Wanted: the rubbish bin of a small desk vacuum, pulled out forward by a child, 100,000 a year. It holds at least 12 cm³ and 10 g, and must stay in against 0.3 N of shaking but come out with a light pull. Desk z = 0, middle x = 0, front −y.

- Ledge above: underside z 47.5. Along each side a rail, flank at x ±27.65, z 47.5 to 49.9, y −50 to −38.6. The ledge's wall above the rail is at x ±25.3. A springy bump stands 0.5 out of the flank at y −39.3.
- Foam filter under the ledge, lower face z 46.8; the rim must seal on it.
- Two 5 mm pegs at x ±8.2, y −44.5 hang down to z 45.3.
- Seat behind: from y −34.2 at z 10 to −33.8 at z 47, x ±13.1. Dusty air enters through it at x ±11, z 40 to 46.8.
- Low in the seat, a slot: x ±6.2, z 9.95 to 11.35, over 12 deep. Its floor is a sill that stands 3 out in front of the seat, under the bin.
- Feet beyond x ±25 up to z 22; hands beyond ±32 above z 41.
- The body's front corners: beyond x ±25.35 above z 41.3. At that edge their face runs from y −36.8 at z 41.3 to −36.3 at z 47.4; further out it lies further back.

Holding the rubbish is easy; running straight on short rails is the problem. The bin is moulded in ABS, 1.2 mm thick, and widens from 43 mm at the floor to 49 at the rim. That gives about 21 cm³ under the foam.

Hooked channels on both sides wrap the rails with 0.1 mm below and 0.1 to 0.2 above. Their lips are only 12.4 mm long, and a push at the floor acts 37 mm lower, so the bin would cock. A tongue, 12 wide and 12 long, runs on from the floor into the seat's slot and prevents that.

The shelf under each rail ends at y −36.8, 0.6 mm short of the lip above it, and clears the body's front corner by about 0.4 mm. A shelf as long as the lip reaches y −36.3 at z 44.8, where that corner already stands at −36.5. That holds the back about 0.2 mm off its seat, and dusty air leaks there.

A detent in each channel overlaps the rail's bump by 0.35 mm, for about 5 N in all.

The rim stands 0.6 mm into the foam at the front and sides, and its rear edge ramps down so that it wipes in under it. That leaves only 0.1 mm at the back, where the seal is weakest. A notch in the back, down to z 39.7, admits the air and lets the two pegs pass. Slides form the channels and the back over the tongue.

CAD program (CadQuery, mm):

```python
"""Bin."""

import cadquery as cq

WALL = 1.3
THIN = 1.2  # small mouldings
PLAY = 0.2
DECK_Z = 40  # lower edge of the air inlet in the seat
WAIST_Z = 52  # seam of torso and base
LEDGE_X, LEDGE_MID_Y, LEDGE_SIDE_Y, LEDGE_Z = 25.3, -53, -50.8, 47.5
BEAD = 0.6
CATCH_Z = (50.8, 53.6)
RAIL_X, RAIL_H = 27.65, 2.4
DETENT_Y, DETENT_H, DETENT_CATCH = -39.3, 0.5, 0.35
FILTER_T = 4
FILTER_Z = CATCH_Z[0] - FILTER_T
BIN = [(10, 21.4, -34.2, -47.9, -49.6, 5), (LEDGE_Z - PLAY / 2, 24.7, -33.8, LEDGE_SIDE_Y + BEAD, LEDGE_MID_Y + BEAD, 3)]
BIN_NOTCH_X, BIN_BACK_Z = 11.6, FILTER_Z + 0.1
BIN_RECESS = [(13, 9), (10, 19.4), (9.2, 20.8), (7.8, 21.3)]  # half width, z
BIN_HOOK_X, BIN_HOOK_Y = (28.3, 29.7), (-49.8, -36.2)
BIN_SHELF_Y = -36.8  # the shelf under each rail ends here, clear of the body's front corner
GUIDE_X = 6
GUIDE_L = 12


def both_sides(points):
    """A symmetric outline from its right half."""
    return [*points, *[(-x, y) for x, y in reversed(points)]]


def ruled(*sections):
    return cq.Workplane(obj=cq.Solid.makeLoft(list(sections), True))


def across(points, x0, x1):
    """A side outline (y, z) drawn out from x0 to x1."""
    return cq.Workplane("YZ", origin=(x0, 0, 0)).polyline(points).close().extrude(x1 - x0)


def bowed(z, half, mid_y, side_y, rear, corner):
    """A level section with a bowed front and bevelled front corners; rear is the right half of its back."""
    points = both_sides([(half - corner[0], side_y), (half, side_y + corner[1]), *rear])
    return (
        cq.Workplane("XY", origin=(0, 0, z))
        .moveTo(*points[-1])
        .threePointArc((0, mid_y), points[0])
        .polyline(points)
        .wire()
        .val()
    )


def bin_body(inset=0):
    low, high = BIN

    def at(z):
        return [a + (b - a) * (z - low[0]) / (high[0] - low[0]) for a, b in zip(low, high)]

    levels = []
    for z, x, back, side, mid, facet in (at(low[0] + inset), at(high[0] + bool(inset))):
        rear = [(x - inset, back - inset - 0.8), (x - inset - 0.8, back - inset)]
        levels.append(bowed(z, x - inset, mid + inset, side + inset, rear, (facet, facet * 0.7)))
    body = ruled(*levels).faces("<Z").edges().chamfer(0.7 if inset else 1.1)

    # The recess at the foot of the front
    shift = inset * 0.9
    sections = []
    for x, z in BIN_RECESS:
        y = at(z)[4] + 2 + inset
        level = z + inset * (z > low[0])
        points = both_sides([(x + 1.5 + shift, y - 3), (x - 0.8 + shift, y)])
        sections.append(cq.Wire.makePolygon([(px, py, level) for px, py in points], close=True))
    return body.cut(ruled(*sections))


def bin_hook():
    """The channel that runs on one rail of the ledge."""
    (x0, x1), (y0, y1), rim = BIN_HOOK_X, BIN_HOOK_Y, BIN[1][0]
    lip, crest = LEDGE_Z + RAIL_H + PLAY / 2, RAIL_X + DETENT_H - DETENT_CATCH
    inner = BIN[1][1] - 2.2

    shelf = (
        cq.Workplane("XY", origin=(0, 0, rim))
        .polyline([(inner, y0), (x1 - 0.8, y0), (x1, y0 + 1), (x1, BIN_SHELF_Y), (inner, BIN_SHELF_Y)])
        .close()
        .extrude(-2.6, taper=2)
    )

    sections = []
    for y, s in ((y0 + 1.2, 0.12), (y1, -0.02)):
        points = [
            (x0 + s, rim),
            (x1, rim),
            (x1 - 0.1, lip + WALL),
            (LEDGE_X + 0.25, lip + WALL),
            (LEDGE_X + 0.25, lip + s),
            (x0 + s, lip + s),
        ]
        profile = cq.Sketch().polygon([*points, points[0]]).vertices(">XY").fillet(1)
        sections.append(profile.moved(cq.Location(cq.Vector(0, 0, -y))))
    channel = cq.Workplane("XZ").placeSketch(*sections).loft(ruled=True)

    detent = (
        cq.Workplane("XY", origin=(0, 0, rim))
        .polyline([(x0 + 0.2, DETENT_Y - 0.4), (crest, DETENT_Y + 0.6), (crest, DETENT_Y + 1.1), (x0 + 0.2, DETENT_Y + 2.6)])
        .close()
        .extrude(lip - rim)
    )
    lead_in = across([(y1 - 1.5, lip - 0.05), (y1 + 0.1, lip - 0.05), (y1 + 0.1, lip + 0.45)], LEDGE_X, x0 - 0.05)
    return shelf.union(channel).union(detent).cut(lead_in)


def bin_notch():
    y0, y1 = BIN[1][2] - 3, -20
    points = both_sides([(BIN_NOTCH_X - 0.6, DECK_Z - 0.3), (BIN_NOTCH_X + 0.4, WAIST_Z)])
    profile = cq.Sketch().polygon([*points, points[0]]).vertices("<Y").fillet(1)
    return cq.Workplane("XZ", origin=(0, y1, 0)).placeSketch(profile).extrude(y1 - y0)


def bin_lead_in():
    """The back of the rim ramps down, to find its way under the ledge and wipe along the foam."""
    y, rim = BIN_HOOK_Y[1], BIN[1][0]
    side = [(y - 1.5, rim + 1), (y - 1.5, rim), (y, BIN_BACK_Z), (0, BIN_BACK_Z), (0, rim + 1)]
    return across(side, -BIN_HOOK_X[0] + 0.05, BIN_HOOK_X[0] - 0.05)


def bin_tongue():
    """It runs on from the floor into the base's slot; its tip is bevelled all round."""
    floor, y = BIN[0][0], BIN[0][2]
    rows = ((y - 2, GUIDE_X, 0), (y + GUIDE_L - 2, GUIDE_X - 0.1, 0.1), (y + GUIDE_L, GUIDE_X - 1.5, 0.3))
    sections = []
    for at, x, s in rows:
        points = both_sides([(x, floor + max(s - 0.1, 0)), (x, floor + THIN + 0.1 - s)])
        sections.append(cq.Wire.makePolygon([(px, at, pz) for px, pz in points], close=True))
    return ruled(*sections)


def make_bin():
    hook = bin_hook()
    return (
        bin_body()
        .union(hook)
        .union(hook.mirror("YZ"))
        .union(bin_tongue())
        .cut(bin_body(THIN))
        .cut(bin_notch())
        .cut(bin_lead_in())
    )


result = make_bin()
```
